Where a robot's wrist tilts, a gear reducer is screwed to the inside of an aluminium cheek, and this part lines the two up and holds the outer bearing of the reducer's input shaft. Take the reducer's output face as datum, outward positive: the reducer has a 45 mm pilot bore 5 mm deep, the cheek is 15 mm thick with a 52 mm bore, and twelve M8 screws on a 116 mm circle go through it from outside, each tightened to 28 kN. The shaft needs a 6004 bearing at 9 to 21 mm and a 25 x 35 x 7 seal from 0 to 7 mm, and a belt pulley's flange turns from 26.5 mm on. Oil stands on the reducer's side, a dry belt on the other. Plan for 400 a year.

Both spigots and both inner seats have to share one axis, so it is a turned part, from a sawn slug of C45.

A 45 mm nose with an O-ring enters the reducer by 4.8 mm, and a 52 mm body fits the cheek. Inside are the seal's 35 mm seat and the bearing's 42 mm seat, with a circlip groove to hold the bearing in. The collar round that groove is 56 mm across and ends at 26 mm, half a millimetre short of the pulley's flange.

The 132 mm flange, 3 mm thick, is there for the screws. An M8 head has about 69 mm² under it, so 28 kN would press on aluminium with 400 MPa and sink in. Three millimetres of steel spread that over a circle of about 19 mm, some 130 MPa. The twelve holes are drilled in a jig.

The model, in OpenSCAD:

```openscad
/*
Centring sleeve. Centres the A5 reducer on its cheek and carries the input gear's bearing. Its flange spreads the load of the reducer's screws.

A5 is the wrist's tilting axis. z points outward, and the reducer's output face lies at z = 105, which is -A5_OUT.
*/

$fn = 180;
eps = 0.01;

PLAY = 0.04;  // off a spigot that slips into its bore
CLEARANCE = 9;  // M8
OUT_BOLTS = [58, 12];  // radius and count
B6004 = [20, 42, 12];
CHEEK_FLOOR = 120;
A5_OUT = -105;
CARTRIDGE_FLANGE = [100, 11];
CARRIER_PILOT = 45;  // in a hand reducer's output face
PILOT_O_RING = [CARRIER_PILOT, 1.5];  // the bore that it seals, and its cord
SLEEVE_SEAL = [25, 35, 7];
PULLEY_Y = 126;

CARTRIDGE_TOP = CHEEK_FLOOR + CARTRIDGE_FLANGE[1];
SLEEVE_TOP = CHEEK_FLOOR + 3;
PILOT_RING = 2;  // from a hand reducer's output face

function unit(v) = v / norm(v);

// The profile of a turned piece from its [diameter, from, to] steps, bottom to top, with every outer corner chamfered that has room for it.
function stepped(outside, inside, edge = 0.5) =
    let (
        points = [
            for (s = outside) each [[s[0] / 2, s[1]], [s[0] / 2, s[2]]],
            for (i = [len(inside) - 1 : -1 : 0])
                let (s = inside[i]) each [[s[0] / 2, s[2]], [s[0] / 2, s[1]]]
        ],
        n = len(points)
    )
    [
        for (i = [0 : n - 1])
            let (
                b = points[i],
                u = b - points[(i + n - 1) % n],
                v = points[(i + 1) % n] - b
            )
            each (cross(u, v) > 0 && min(norm(u), norm(v)) > 3 * edge
                ? [b - unit(u) * edge, b + unit(v) * edge]
                : [b])
    ];

// The steps of a spigot, with the groove for an O-ring at z.
function ringed(o_ring, z0, z1, z) =
    let (bore = o_ring[0], cord = o_ring[1])
    [
        [bore - PLAY, z0, z - 0.7 * cord],
        [bore - 1.6 * cord, z - 0.7 * cord, z + 0.7 * cord],
        [bore - PLAY, z + 0.7 * cord, z1]
    ];

// Seats a 6004 between a shoulder at z0 and a DIN 472 circlip at z1.
function bearing_bore(z0, z1, z2) = [
    [B6004[1], z0, z1],
    [44.5, z1, z1 + 1.85],
    [B6004[1], z1 + 1.85, z2]
];

SLEEVE = stepped(
    [
        each ringed(PILOT_O_RING, -A5_OUT - 4.8, 1 - A5_OUT, -A5_OUT - PILOT_RING),
        [52 - PLAY, 1 - A5_OUT, CHEEK_FLOOR],
        [132, CHEEK_FLOOR, SLEEVE_TOP],
        [56, SLEEVE_TOP, CARTRIDGE_TOP]
    ],
    [
        [SLEEVE_SEAL[1], -A5_OUT - 4.8, PULLEY_Y - B6004[2]],
        each bearing_bore(PULLEY_Y - B6004[2], PULLEY_Y, CARTRIDGE_TOP)
    ]
);

// Even spots on a circle, half a step off the x axis.
module circle_of(r, count) {
    for (k = [0 : count - 1])
        rotate([0, 0, (k + 0.5) * 360 / count])
            translate([r, 0, 0])
                children();
}

module reducer_screws() {
    circle_of(OUT_BOLTS[0], OUT_BOLTS[1])
        translate([0, 0, CHEEK_FLOOR - eps])
            cylinder(d = CLEARANCE, h = SLEEVE_TOP - CHEEK_FLOOR + 2 * eps);
}

difference() {
    rotate_extrude()
        polygon(SLEEVE);
    reducer_screws();
}
```
